The mast and carriage of a pallet stacker run on eight rollers, each on a short fixed journal that sticks out from a steel wall; that journal is the part, 2,400 a year. Take the wall's face as zero. The wall is 14 or 20 mm thick and has a 25 mm hole. Behind the 14 mm wall runs another roller, whose thrust pad passes over part of the hole 0.25 mm from the steel, so nothing may stand out there. The roller's inner ring has a 30 mm bore and is 18.5 mm wide; a thrust pad closes the roller just beyond it. Up to 4 mm of 30 x 42 shims go behind the ring to set side play. The roller's rim runs back almost to the wall and leaves 54 mm free inside it. The load is 9.4 kN across the journal, at most 18 mm from the wall.

The journal has three steps, all turned from S355 bar, because it has to be welded to the wall. A 24.9 mm spigot, 11 long, finds the hole. It stops 3 mm short of the back of the thinner wall, which leaves a recess for weld. On that wall the weld is ground flush, to let the other roller by.

A 40 mm collar, 5 thick, squares the stub on the wall and gives the shims a shoulder. It fits well inside the rim's 54. The seat beyond is 30.016, a light press in the ring, and is turned in the same chucking as the shoulder.

The stub ends at 23. With no shims the ring ends at 23.5, so the thrust pad never touches it. With 4 mm of shims there is still 13 mm of seat under the ring.

At the wall, 9,400 × 18 = 169 Nm. If the spigot took it all, that would be 112 MPa. The seat is masked when the weldment is coated.

The model, in CadQuery:

```python
"""Roller stub."""

import cadquery as cq

STUB_D = 30
STUB_COLLAR = 5

# corners (radius, z)
ROLLER_STUB = [
    (0, -11),
    (11.45, -11),
    (12.45, -10),
    (12.45, 0),
    (20, 0),
    (20, STUB_COLLAR),
    (STUB_D / 2 + 0.008, STUB_COLLAR),
    (STUB_D / 2 + 0.008, 22),
    (STUB_D / 2 - 1, 23),
    (0, 23),
]

result = (
    cq.Workplane("XZ")
    .polyline(ROLLER_STUB)
    .close()
    .revolve(360, (0, 0, 0), (0, 1, 0))
)
```
